Inside a tracked carrier, the motor electronics need a floor that holds the circuit board, cools it and takes a cover. One hundred are needed a year. Positions are from the middle of the underside, x across and y along.

- Hull floor: M3 screws at x = ±50, y = ±87 mm, to be reached from above with the cover on.
- Board: 84 x 180 mm, underside at 8 mm, on six press-in M3 standoffs at x = ±37, y = -68, 0 and 68 mm. Their holes are 4.2 mm.
- Its power stages sit over y = ±56 mm. Soft heat pads, 60 x 30 x 7 mm, want to be squeezed by a seventh.
- Cover: 93 mm wide inside and 150 mm long. Side screws at y = ±56 mm, height 13 mm, go into press-in nuts with 4.2 mm holes.

Heat must cross from the pads to the hull floor, so the base is a flat aluminium sheet lying directly on that floor. At 2 mm thick it leaves 6 mm under the board, which squeezes the 7 mm pads by the wanted seventh.

5052-H32 folds well, and laser cutting with four bends needs no tool of its own. Two tabs on each side, 18 mm wide and 19 mm high, stand with their outer faces 93 mm apart. The cover slips over them and screws into their nuts. Each tab's inner face is 2.5 mm from the board's edge.

The plate is 85 mm wide and 188 mm long. At each end it widens to 112 mm, and these ears carry the floor screws. They begin at y = 80 mm, outside the cover, so the closed unit can be lifted out whole. Six 4.2 mm holes take the standoffs.

The model, in build123d:

```python
"""Driver base."""

from build123d import *

SIDES = (-1, 1)
CLEARANCE = {3: 3.4, 4: 4.5, 5: 5.5, 6: 6.6, 8: 9, 10: 11}
BASE_T, BASE_L, BASE_W, BASE_EAR_W, BASE_EAR_L, DRIVER_SCREW = 2, 188, 85, 112, 14, 3
DRIVER_HOLES = [(x, y) for x in (-50, 50) for y in (-87, 87)]
TAB_YS, TAB_L, TAB_H, TAB_HOLE_Z, CLINCH_HOLE = (-56, 56), 18, 19, 13, 4.2
LID_T = 1
LID_W = 95
BOARD_HOLES = [(x, y) for x in (-37, 37) for y in (-68, 0, 68)]


def folded(path, thickness, radius, plane):
    """The section of a bent sheet whose outside follows path clockwise."""
    with BuildSketch(plane) as sketch:
        with BuildLine():
            FilletPolyline(path, radius=radius + thickness)
            offset(amount=thickness, side=Side.RIGHT)
        make_face()
    return sketch.sketch


LID_INSIDE = LID_W / 2 - LID_T


def driver_base_flat():
    with BuildSketch() as flat:
        Rectangle(BASE_W, BASE_L)
        with Locations([(0, way * (BASE_L - BASE_EAR_L) / 2) for way in SIDES]):
            RectangleRounded(BASE_EAR_W, BASE_EAR_L, 3)
        with Locations(DRIVER_HOLES):
            Circle(CLEARANCE[DRIVER_SCREW] / 2, mode=Mode.SUBTRACT)
        with Locations(BOARD_HOLES):
            Circle(CLINCH_HOLE / 2, mode=Mode.SUBTRACT)
    return flat.sketch


with BuildPart() as base:
    for y in TAB_YS:
        extrude(folded([(LID_INSIDE, TAB_H), (LID_INSIDE, 0), (-LID_INSIDE, 0), (-LID_INSIDE, TAB_H)], BASE_T, BASE_T, Plane.XZ.offset(y)), TAB_L / 2, both=True)
    extrude(driver_base_flat(), BASE_T)
    with Locations(Plane.YZ), Locations([(y, TAB_HOLE_Z) for y in TAB_YS]):
        Hole(CLINCH_HOLE / 2)

result = base.part
```
